A servo motor drives the first wheel of a gearbox through this small gear. The wheel fixes the teeth: 21 of them, module 0.6, 25° pressure angle, profile shift -0.3, no more than 12.8 mm over the tips.

Measure forward from the shoulder on the motor shaft. The shaft offers a ground seat of 8.025 mm, 11 mm long, with an M3 thread down its centre and no keyway. The wheel is 10 mm wide and runs from 1.5 to 11.5 mm. The gearbox leaves 15.5 mm of room ahead of the shoulder. Torque is 0.54 Nm all the time and 2.7 Nm for a second, at up to 3,000 rpm and in both directions, for 20,000 hours. Quantity: 400 a year.

With no keyway, the torque has to go through a press fit. I grind the bore to 8.000 mm, 0.025 mm under the seat. The root circle is 10.7 mm, which leaves a 1.4 mm wall. The fit then presses with about 130 MPa and holds some 16 Nm at 0.12 friction, against 2.7 Nm.

The pinion is 13 mm long and overlaps the wheel by 1.5 mm at both ends, so small errors in position do not shorten the contact. It reaches 2 mm past the end of the shaft. A 0.3 mm chamfer at the rear of the bore leads it onto the seat.

At peak the tangential part of the tooth force is 2.7 Nm / 6.3 mm = 429 N. Over 10 mm of face, with a form factor of 0.3, that is about 240 MPa at the root. Running for 20,000 hours also needs a hard surface, so the material is stainless steel 420: turned, hobbed on an arbor, hardened, then ground in the bore and on the tips.

The model, in CadQuery:

```python
"""Pinion. Z runs rearward from its front end, so the shoulder on the shaft is at Z = 13."""

from math import acos, cos, pi, radians, sin, tan
import cadquery as cq

BREAK = 0.2
EDGE = 0.3
MODULE, PINION_TEETH, SHIFT, PRESSURE_ANGLE = 0.6, 21, -0.3, 25
PINION_D = 12.8
PINION_BORE = 8
PINION_L = 13


def polar(radius, a):
    return radius * cos(a), radius * sin(a)


def tooth_gap():
    alpha = radians(PRESSURE_ANGLE)
    pitch = MODULE * PINION_TEETH / 2
    base, root, tip = pitch * cos(alpha), pitch - (1.25 - SHIFT) * MODULE, pitch + (1 + SHIFT) * MODULE
    at_base = (pi / 2 - 2 * SHIFT * tan(alpha)) / PINION_TEETH - (tan(alpha) - alpha)
    radii = [base + (tip - base) * k / 4 for k in range(5)]
    hob_tip = MODULE * (pi / 4 - 1.25 * tan(alpha))
    flank = [(root, hob_tip)] + [polar(r, at_base + tan(acos(base / r)) - acos(base / r)) for r in radii]
    other = [(x, -y) for x, y in reversed(flank)]
    return (
        cq.Workplane("XY")
        .moveTo(*flank[0])
        .spline(flank[1:], includeCurrent=True)
        .lineTo(*other[0])
        .spline(other[1:], includeCurrent=True)
        .close()
        .extrude(PINION_L)
    )


pinion_blank = [
    (PINION_D - 2 * BREAK, 0),
    (PINION_D, BREAK),
    (PINION_D, PINION_L - BREAK),
    (PINION_D - 2 * BREAK, PINION_L),
]
pinion_bore = [
    (PINION_BORE + BREAK, 0),
    (PINION_BORE, BREAK / 2),
    (PINION_BORE, PINION_L - EDGE),
    (PINION_BORE + 2 * EDGE, PINION_L),
]

gap = tooth_gap().val()
gaps = (
    cq.Workplane("XY")
    .polarArray(0, 180 / PINION_TEETH, 360, PINION_TEETH)
    .eachpoint(lambda loc: gap.moved(loc))
)

pinion = (
    cq.Workplane("XZ")
    .polyline([(d / 2, z) for d, z in pinion_blank + pinion_bore[::-1]])
    .close()
    .revolve(360, (0, 0), (0, 1))
    .cut(gaps)
)

result = pinion
```
